This pinion passes drive to a toy robot's legs and must let go when the clutch opens. Measure along the shaft from its clutch face, positive toward the clutch.

- Shaft: 2 mm steel; it also slides through the pinion.
- Mate: 52-tooth idler, module 0.5, 20°, centres 19 mm apart, teeth from −3.0 to +0.15. A 26.6 mm shroud on the idler begins at +0.15 and keeps the pinion from following the clutch.
- Thrust boss behind, at −3.7.
- Clutch: a flat face at +2.2 with two round dogs on a 3.8 mm radius, 3 mm at the root, 25° taper, 1.65 high. Inside the dogs, a 4 mm hub round the shaft stands out from that face to +0.05. It all backs off by 2.4 mm.

It turns at 96 rpm with 20 mN m. If a child holds the legs, the dogs must ride over at about 70, under 3.8 N of spring. Grease, indoors. 100,000 pieces yearly.

The 19 mm centres and the 52-tooth idler leave 24 teeth of module 0.5. Acetal is chosen because teeth, bore and dogs all slide, and it runs on steel with little grease. Moulding gives all three in one shot, with the sprue on the plain face.

The body is 3.5 mm long, which leaves 0.2 mm of end play before the boss. At 70 mN m the tooth force is 70/6 = 12 N. On 3 mm of shared face that is about 23 MPa, which acetal carries.

Its two dogs copy the mate's: 3 mm at the root, 25° taper, 1.65 mm high. They fit between the bore and the tooth roots, whose radius is 5.4 mm against the dogs' 5.3. Their inner edge, at 2.3 mm, clears the clutch's hub by 0.3 mm. Engaged, they overlap by 1.1 mm; a 2.4 mm shift leaves 1.3 mm clear. The taper lets them climb over each other when the legs are held. The 2.1 mm bore is chamfered at both ends.

CAD program (CadQuery, mm):

```python
"""Walk pinion, drawn along z with the clutch toward +z. The clutch face, the brief's zero, lies at z = -5.2."""

import math
import cadquery as cq

MODULE = 0.5
BACKLASH = 0.1
BORE_PLAY = 0.1
WALK_PINION = 24


def polar(radius, angle):
    return radius * math.cos(math.radians(angle)), radius * math.sin(math.radians(angle))


WALK_X = (-8.7, -5.2)
DOG_R = 3.8
DOG_D = 3
DOG_HIGH = 1.65
DOG_TAPER = 25
GEAR_SHAFT = (2, 28)


def involute(base, r):
    a = math.acos(base / r)
    return math.tan(a) - a


def wheel(count, start, end):
    """An involute spur wheel of 20 degrees, with a tooth on +x."""
    pitch = MODULE * count / 2
    base, root, tip = pitch * math.cos(math.radians(20)), pitch - MODULE * 1.25, pitch + MODULE
    middle = (base + tip) / 2

    def half(r):
        return math.degrees((MODULE * math.pi / 2 - BACKLASH / 2) / (2 * pitch) + involute(base, pitch) - involute(base, r))

    outline = cq.Workplane("XY", origin=(0, 0, start)).moveTo(*polar(base, -half(base)))
    for k in range(count):
        angle, following = 360 * k / count, 360 * (k + 1) / count
        outline = (
            outline.threePointArc(polar(middle, angle - half(middle)), polar(tip, angle - half(tip)))
            .lineTo(*polar(tip, angle + half(tip)))
            .threePointArc(polar(middle, angle + half(middle)), polar(base, angle + half(base)))
            .lineTo(*polar(root, angle + half(base)))
            .lineTo(*polar(root, following - half(base)))
        )
        if k < count - 1:
            outline = outline.lineTo(*polar(base, following - half(base)))
    return outline.close().extrude(end - start)


start, end = WALK_X
bore = GEAR_SHAFT[0] + BORE_PLAY

gear = (
    wheel(WALK_PINION, start, end)
    .cut(cq.Workplane("XY", origin=(0, 0, start)).circle(bore / 2).extrude(end - start))
    .faces("<Z or >Z")
    .edges(cq.selectors.BoxSelector((-bore, -bore, start - 1), (bore, bore, end + 1)))
    .chamfer(0.3)
)

dog = cq.Solid.makeCone(DOG_D / 2, DOG_D / 2 - DOG_HIGH * math.tan(math.radians(DOG_TAPER)), DOG_HIGH)
for x in (DOG_R, -DOG_R):
    gear = gear.union(cq.Workplane(obj=dog).translate((x, 0, end)))

result = gear
```
